A small sumo robot has an upper deck that carries its circuit board and closes its nose. Positions are x forward from the axle, y left and z up from the ring.

- Rests at z 29 on M3 standoffs at x 20 and 56.5, y ±46.5, and x -11.5, y 0; screw heads are 5.6 across.
- Wheels, 33 diameter with their axle at z 16.5, turn outside y ±29.5.
- A battery hood, 16.8 x 50.9 at this height, rises through it at x 23.25, y 0. It is put in from above once the deck is on, so its foot, 17.1 x 51.2, must pass too.
- Two M3 board posts must stand at x 50.75, y ±38.
- The front sensor looks ahead from x 57.7, its 5.6 mm lenses at z 16, y ±3.3. The floor below the nose is at z 9.5.
- Three 3 mm cables rise near x 1, y 0; four 1.5 mm motor wires near x 38, y -39; thin leads near x 55.5, y -29 and x 51, y 11.
- Robot width: at most 100.
- 1,000 a year.

The deck carries only a light board, so 1 mm stainless 304 is enough; it is laser cut and bent once.

At z 29 the tyre reaches only x 10.8, so the wide body can start at x 12. Behind that, a 57 mm tail passes between the wheels to the rear standoff.

The front wall is 20 high and ends 0.5 mm above the floor of the nose. It is 86 wide, not full width, because the front screw heads reach x 59.3 and would sit on the bend, which starts at x 58.5. Flat ears carry them instead, cut free by 1 mm reliefs. A 19 x 11 window, open below, clears the lenses.

The hood's opening is 17.5 x 54. The post slots end so that a stud pushed against the inner end stands at y 38, which sets the board's hole spacing without a gauge. The cable openings have rounded corners.

CAD program (build123d, mm):

```python
"""Upper plate. Origin: on the underside, above the middle of the axle."""

from build123d import *

RIGHT, LEFT = -1, 1
SIDES = (RIGHT, LEFT)
WIDTH = 99  # over wheels, plates and blade; the class allows 100
M3_HOLE = 3.3
TAIL_X, TAIL_W, CORNER_CHAMFER, INSIDE_R = -15.5, 57, 2, 1
STANDOFF_XS, STANDOFF_Y, TAIL_STANDOFF_X = (20, 56.5), 46.5, -11.5
STANDOFFS = [(x, side * STANDOFF_Y) for x in STANDOFF_XS for side in SIDES] + [(TAIL_STANDOFF_X, 0)]
SENSOR_X, SENSOR_HOLE_PITCH = 38.25, 25  # the side sensors stand midway between the standoffs
SENSOR_HOLE_XS = (SENSOR_X - SENSOR_HOLE_PITCH / 2, SENSOR_X + SENSOR_HOLE_PITCH / 2)
SIDE_SLOT_Y, SIDE_SLOT_L = 37, 10.3
SIDE_SLOTS = [(x, SIDE_SLOT_Y, SIDE_SLOT_L, M3_HOLE, 90) for x in SENSOR_HOLE_XS]  # slots: x, y, length, width, angle; one each side
LEAD_SLOT = (55.5, 29, 11.5, 2.5, 90)
UPPER_T, UPPER_REAR_X, UPPER_EAR_X = 1, 12, 60
WALL_X, WALL_W, WALL_H, WALL_R, RELIEF_W = 60.5, 86, 20, 1, 1
WALL_BEND_X = WALL_X - UPPER_T - WALL_R
WINDOW_W, WINDOW_H, WINDOW_R = 19, 11, 2
BATTERY_OPENING, BATTERY_X = (17.5, 54), 23.25
CABLE_HOLE, CABLE_HOLE_X, CABLE_HOLE_R = 9, 1, 2
MOTOR_LEAD_HOLE, MOTOR_LEAD_HOLE_AT, MOTOR_LEAD_HOLE_R = (14, 7), (38.5, 38.5), 3
POST_X = SENSOR_HOLE_XS[1]
POST_Y = 38
POST_SLOT_FROM, POST_SLOT_TO = POST_Y - 1.5, SIDE_SLOT_Y + SIDE_SLOT_L / 2  # pushed against their slots' inner ends, the posts meet the board's holes
POST_SLOT = (POST_X, (POST_SLOT_FROM + POST_SLOT_TO) / 2, POST_SLOT_TO - POST_SLOT_FROM, M3_HOLE, 90)
UPPER_SLOTS = [SIDE_SLOTS[0], POST_SLOT, LEAD_SLOT, (52, 18.5, 8.5, M3_HOLE, 90), (45.5, 10.5, 16, 5, 0)]
SPARE_HOLES = [(x, side * y) for x, y in ((15, STANDOFF_Y), (26, STANDOFF_Y), (47, 45), (-5, 18.5)) for side in SIDES] + [(35.5, -30.5), (2.5, 22)]


def both_sides(slots):
    """Each slot of a list, on the right and on the left."""
    return [(x, side * y, length, width, angle) for x, y, length, width, angle in slots for side in SIDES]


with BuildPart() as plate:
    with BuildSketch() as outline:
        half = [(TAIL_X, TAIL_W / 2), (UPPER_REAR_X, TAIL_W / 2), (UPPER_REAR_X, WIDTH / 2), (UPPER_EAR_X, WIDTH / 2),
                (UPPER_EAR_X, WALL_W / 2 + RELIEF_W), (WALL_BEND_X, WALL_W / 2 + RELIEF_W)]
        Polygon(*[(x, -y) for x, y in half], *half[::-1], align=None)
        chamfer([v for v in outline.vertices() if v.X < 0 or v.X < WALL_BEND_X - 1 and abs(v.Y) > TAIL_W / 2 + 1], CORNER_CHAMFER)
        fillet([v for v in outline.vertices() if v.X > 0 and abs(v.Y) < TAIL_W / 2 + 1], INSIDE_R)
        with Locations(*[(WALL_BEND_X, side * (WALL_W + RELIEF_W) / 2) for side in SIDES]):
            Circle(RELIEF_W / 2, mode=Mode.SUBTRACT)  # bend reliefs
        for x, y, length, width, angle in both_sides(UPPER_SLOTS):
            with Locations((x, y)):
                SlotOverall(length, width, rotation=angle, mode=Mode.SUBTRACT)
        with Locations((BATTERY_X, 0)):
            RectangleRounded(*BATTERY_OPENING, INSIDE_R, mode=Mode.SUBTRACT)
        with Locations((CABLE_HOLE_X, 0)):
            RectangleRounded(CABLE_HOLE, CABLE_HOLE, CABLE_HOLE_R, mode=Mode.SUBTRACT)
        with Locations(*[(MOTOR_LEAD_HOLE_AT[0], side * MOTOR_LEAD_HOLE_AT[1]) for side in SIDES]):
            RectangleRounded(*MOTOR_LEAD_HOLE, MOTOR_LEAD_HOLE_R, mode=Mode.SUBTRACT)
    extrude(amount=UPPER_T)
    with Locations(*STANDOFFS, *SPARE_HOLES):
        Hole(M3_HOLE / 2)
    with BuildSketch(Plane.YZ.offset(WALL_BEND_X)):
        Rectangle(WALL_W, UPPER_T, align=(Align.CENTER, Align.MIN))
    revolve(axis=Axis((WALL_BEND_X, 0, -WALL_R), (0, 1, 0)), revolution_arc=90)
    with BuildSketch(Plane.YZ.offset(WALL_X)):
        with Locations((0, UPPER_T - WALL_H)):
            Rectangle(WALL_W, WALL_H - UPPER_T - WALL_R, align=(Align.CENTER, Align.MIN))
            RectangleRounded(WINDOW_W, 2 * WINDOW_H, WINDOW_R, mode=Mode.SUBTRACT)
    extrude(amount=-UPPER_T)

result = plate.part
```
